- Front half of a round guard over the cable loop at a robot's foot; another half closes the rear.
- Datum: the robot's vertical axis and the floor; 0° is the front.
- Foot: round rim, Ø845, from 130 to 160 mm high, with M5 threads at 145 mm height at -72°, 0° and 72°. Inside the rim, ten Ø8.5 holes drain it.
- Column: its underside turns at 572 mm height, one boss on it at 571 mm, and must not rub.
- Cables inside sweep out to 404 mm radius.
- Two outside bands, 32 mm high, bridge the seams at the top edge. Their M5 screws stand at ±15°, ±45° and ±75°, 546 mm high, with no access from inside.
- Must come off with the robot standing.
- Hosing and knocks; 400 a year.

A full ring could not be taken off past the column, so the guard is split, and this half covers 179.8°. The missing 0.2° leaves about 1.5 mm at each seam for rolling error.

It is a flat blank of DC01, 2.28 mm thick and about 1,330 x 438 mm, laser cut and rolled to an inside radius of 422.6 mm. That lies on the foot's rim with 0.1 mm to spare, so three M5 screws through Ø5.5 holes pull it round. Inside, the cables keep about 18 mm of room, and 9 mm where the nuts stand in.

The top edge ends at 568 mm, 4 mm under the turning column and 3 mm under its boss. The guard therefore keeps out knocks and splashes but not fine dust or a hose's jet; that water runs out through the foot's drain holes.

Six Ø6.4 holes near the top take self-clinching M5 nuts, since nobody can hold a loose nut inside. All holes are drilled after rolling, which keeps them round and in place. Black powder coating protects the sheet.

CAD program (build123d, mm):

```python
"""Front drum half."""

import math
from collections import namedtuple
from build123d import *

CLEARANCE = {3: 3.4, 5: 5.5, 6: 6.6, 8: 9, 10: 11, 12: 13.5, 16: 17.5, 24: 26}
FOOT_TOP = 130
RIM_RADIUS = 422.5
POST_WIDTH = 250
POST_TOP = 430
DRUM_RADIUS = RIM_RADIUS + 0.1
DRUM_TOP = 568
SHEET = 2.28
DRUM_SCREW_UP, BAND_HEIGHT = 145, 32
SIDE = Rot(90, 0, 0)


def facing(at, way):
    """A place whose z points the given way, out of the work."""
    return Plane(at, z_dir=way).location


def outline(*corners):
    """A face in XY from corners (x, y) or (x, y, radius)."""
    clockwise = sum(a[0] * b[1] - a[1] * b[0] for a, b in zip(corners, corners[1:] + corners[:1])) < 0
    face = Face(Wire.make_polygon([c[:2] for c in corners][::-1 if clockwise else 1]))
    for x, y, radius in (c for c in corners if len(c) == 3):
        face = face.fillet_2d(radius, [face.vertices().sort_by_distance((x, y, 0))[0]])
    return face


def eased(before, corner, after):
    """Two chamfers in place of a corner's radius."""
    tip = Vector(corner[:2])
    ways = [(Vector(other[:2]) - tip).normalized() for other in (before, after)]
    half = math.radians(ways[0].get_angle(ways[1])) / 2
    first, last = (tip + way * corner[2] / math.tan(half) for way in ways)
    middle = tip + (ways[0] + ways[1]).normalized() * corner[2] * (1 / math.sin(half) - 1)
    return [(point.X, point.Y) for point in (first, middle, last)]


def spin(corners, frame=Location(), mode=Mode.ADD, arc=360):
    """Revolves corners (r, z) about the frame's z; small radii on large rings are chamfered"""
    points = []
    for before, corner, after in zip(corners[-1:] + corners[:-1], corners, corners[1:] + corners[:1]):
        points += eased(before, corner, after) if len(corner) == 3 and corner[2] < corner[0] / 12 else [corner]
    revolve(frame * SIDE * outline(*points), Axis(frame.position, Plane(frame).z_dir), arc, mode=mode)


Holes = namedtuple("Holes", "places drill depth thread length pitch reamed", defaults=(0, 0, 0, False))  # a place's -z points into the work


def clear(places, size, depth):
    return Holes(places, CLEARANCE[size], depth)


def drill(*groups):
    for holes in groups:
        steps = [(holes.thread / 2, 0), (holes.thread / 2, -holes.length), (holes.drill / 2, -holes.length)] if holes.thread else [(holes.drill / 2, 0)]
        bit = Solid.revolve(SIDE * outline((0, 1), (steps[0][0], 1), *steps[1:], (holes.drill / 2, -holes.depth), (0, -holes.depth - 0.3 * holes.drill)), 360, Axis.Z)
        add([place * bit for place in holes.places], mode=Mode.SUBTRACT)


DRUM_SCREW_ANGLES = (-72, 0, 72, 108, 150, 210, 252)
CLINCH_HOLE = 6.4
SHELL_ARC, BAND_RADIUS, BAND_SCREW_UP = 179.8, DRUM_RADIUS + SHEET, DRUM_TOP - BAND_HEIGHT + 10
BAND_ANGLES = range(-75, 76, 30)
NOTCH_ARC = 2 * math.degrees(math.asin((POST_WIDTH / 2 + 3) / DRUM_RADIUS))


def radial(radius, angles, height):
    return [Rot(0, 0, angle) * facing((radius, 0, height), (1, 0, 0)) for angle in angles]


def drum_holes(rear):
    angles = [angle - 180 * rear for angle in DRUM_SCREW_ANGLES if abs(angle - 180 * rear) < 90]
    return [clear(radial(BAND_RADIUS, angles, DRUM_SCREW_UP), 5, 4), Holes(radial(BAND_RADIUS, BAND_ANGLES, BAND_SCREW_UP), CLINCH_HOLE, 4)]


def shell(radius, bottom, top, arc, mode=Mode.ADD, thickness=SHEET):
    spin([(radius, bottom), (radius + thickness, bottom), (radius + thickness, top), (radius, top)], Rot(0, 0, -arc / 2), mode, arc)


rear = False

with BuildPart() as half:
    shell(DRUM_RADIUS, FOOT_TOP, DRUM_TOP, SHELL_ARC)
    if rear:
        shell(DRUM_RADIUS - 1, 0, POST_TOP + 3, NOTCH_ARC, Mode.SUBTRACT, 5)
    drill(*drum_holes(rear))

result = half.part
```
